At the front end of a suction arm's sprung plunger, this piece joins the hollow rod to the vacuum cup's R3/8 nipple and passes the vacuum between them; 300 are needed yearly. From the rod's 24.9 mm shoulder as datum, the rod goes on with M20 x 1.5 up to 15 mm and a plain 17 mm nose up to 22 mm, the nipple's end lies at 27 mm and its hexagon at 42 mm, and a 32 mm coil spring round the rod ends level with the shoulder and pushes forwards with up to 65 N. The panel can pull 118 N in any direction 107 mm ahead of the shoulder, nothing may shake loose, cups are changed with hand tools, and the guide block comes within 38 mm behind the shoulder at full stroke.

The sideways pull bends the joint at the shoulder with 118 x 107 = 12.6 N m, so the rod's shoulder must seat firmly on the adapter's inner face. I turn the adapter from 6061-T6, 38 mm round and 41 long, and tap it from both ends.

The rear end has a 34 mm well, 6 mm deep. The spring sits in it on the same face as the shoulder, and the 2 mm wall round it keeps the coil centred.

The M20 x 1.5 thread follows, then a plain bore over the rod's nose. A radial M5 set screw bears on that nose, 19.5 mm from the shoulder and clear of the thread, so the adapter does not shake loose from the rod. The screw holds by friction only: when a cup is changed, a spanner on the adapter's flats must take the torque.

The front 12 mm carry the G3/8 thread. Two flats, 32 mm across and 11 long, take a spanner there while the nipple is turned, and leave 7.7 mm of metal outside the thread.

The M20, M5 and G3/8 threads all open into the vacuum, so all three are assembled with anaerobic thread sealant. Once set, it also keeps the set screw from shaking out.

The model, in CadQuery:

```python
"""Cup adapter. Heights count forwards from its rear end, which lies 6 mm behind the rod's shoulder."""

import cadquery as cq

LEAD = 0.5                  # lead-in chamfer
SPRING_WELL = 34
ADAPTER_D = 38
ADAPTER_H = 41
ADAPTER_WELL = 6
ADAPTER_AF = 32
ADAPTER_FLAT = 11
ADAPTER_SCREW = 25
PIPE_38 = (16.66, 1.337)

ADAPTER_FLOOR = ADAPTER_H - 12
ADAPTER_PROFILE = [(SPRING_WELL / 2, 0), (ADAPTER_D / 2 - LEAD, 0), (ADAPTER_D / 2, LEAD), (ADAPTER_D / 2, ADAPTER_H - 1.5), (ADAPTER_D / 2 - 1.5, ADAPTER_H),
                   (PIPE_38[0] / 2, ADAPTER_H), (PIPE_38[0] / 2, ADAPTER_FLOOR), (9.25, ADAPTER_FLOOR), (9.25, ADAPTER_WELL + 16), (10, ADAPTER_WELL + 16),
                   (10, ADAPTER_WELL), (SPRING_WELL / 2, ADAPTER_WELL)]


def make_cup_adapter():
    body = cq.Workplane("XZ").polyline(ADAPTER_PROFILE).close().revolve(360, (0, 0, 0), (0, 1, 0))
    x = (ADAPTER_AF + ADAPTER_D) / 2
    flats = (
        cq.Workplane("XY", origin=(0, 0, ADAPTER_H - ADAPTER_FLAT))
        .pushPoints([(-x, 0), (x, 0)])
        .rect(ADAPTER_D, ADAPTER_D)
        .extrude(ADAPTER_FLAT)
    )
    screw = cq.Workplane("XZ", origin=(0, 0, ADAPTER_SCREW + 0.5)).circle(5 / 2).extrude(-ADAPTER_D)
    return body.cut(flats).cut(screw)


result = make_cup_adapter()
```
